Left-hand side wall of a funnel that leads floating litter between the hulls of a small catamaran.

- Datum: its upper front outer corner. From there it runs aft and inboard, 18 degrees off the boat's centreline.
- Hull: two M4 threads in a level plastic roof just above, 215 and 330 mm along and 10 mm inboard.
- A thin sheet roof ends square to the boat's axis at the front. It lies just under the fixing and joins it 42 mm along, 13 mm inboard.
- The water's surface is 96 mm below the datum at the front. The wall must reach at least 25 mm deeper there.
- Worst load: the tip meets a quay with 100 N, straight aft, 91 mm below the top.
- Salt water, knocks.
- 200 a year.

The tip stands 215 mm ahead of the first screw, so I treat the wall as a deep beam rather than a plate on brackets. It is laser-cut from 1.5 mm aluminium 5052-H32, which resists salt water, and folded once.

The wall is 132 mm deep at the front, about 36 mm into the water. It keeps that depth for 200 mm, then tapers to 23 mm at its end, 342 mm along, where little bending is left.

A flange 22 mm wide turns inboard along the top. It takes both screws and the roof's rivet, and stiffens the wall sideways. Its front edge is cut at about 21 degrees: the inboard corner lies flush with the roof's front edge, and at the bend the flange stands 0.9 mm ahead of it.

The quay's push along the wall, 95 N at 91 mm, makes 8.7 N m. With the screws 115 mm apart, that is a pull of about 75 N.

CAD program (build123d, mm):

```python
"""Port cheek. The origin lies 1.5 mm below the brief's datum, level with the flange's underside; in the result x runs aft along the wall, y inboard and z up."""

import math
from build123d import *

M4_HOLE = 4.5
GUIDE_FLARE = 18
CHEEK_T, CHEEK_R, CHEEK_FLANGE = 1.5, 1.5, 22
CHEEK_L, CHEEK_H, CHEEK_HEEL, CHEEK_TAIL = 342, 132, 200, 20  # full depth as far as the heel
CHEEK_RIVET, RIVET_HOLE = (42, -13), 3.3
CHEEK_SCREWS = [(215, -10), (330, -10)]


def tan(a):
    return math.tan(math.radians(a))


def cheek_flange():
    bend = -CHEEK_R - CHEEK_T
    return [(0, bend), (CHEEK_FLANGE * tan(GUIDE_FLARE), -CHEEK_FLANGE), (CHEEK_L, -CHEEK_FLANGE), (CHEEK_L, bend)]


def cheek_wall():
    """Along the cheek, and down from the end of the bend."""
    depth = CHEEK_H - CHEEK_R - CHEEK_T
    return [(0, 0), (CHEEK_L, 0), (CHEEK_L, CHEEK_TAIL), (CHEEK_HEEL, depth), (0, depth)]


def cheek_holes():
    return [(CHEEK_RIVET, RIVET_HOLE), *[(screw, M4_HOLE) for screw in CHEEK_SCREWS]]


def make_starboard_cheek():
    with BuildPart() as cheek:
        with BuildSketch():
            Polygon(*cheek_flange(), align=None)
            for place, d in cheek_holes():
                with Locations(place):
                    Circle(d / 2, mode=Mode.SUBTRACT)
        extrude(amount=CHEEK_T, dir=(0, 0, 1))
        with BuildSketch(Plane.XZ):
            Polygon(*[(x, -CHEEK_R - down) for x, down in cheek_wall()], align=None)
        extrude(amount=CHEEK_T, dir=(0, -1, 0))
        with BuildSketch(Plane.YZ):
            with Locations((-CHEEK_R - CHEEK_T, -CHEEK_R)):
                Circle(CHEEK_R + CHEEK_T)
                Circle(CHEEK_R, mode=Mode.SUBTRACT)
                Rectangle(5, 5, align=Align.MIN, mode=Mode.INTERSECT)
        extrude(amount=CHEEK_L)
    return cheek.part


part = make_starboard_cheek()

with BuildPart() as other:
    add(mirror(part, Plane.XZ, mode=Mode.PRIVATE))

result = other.part
```
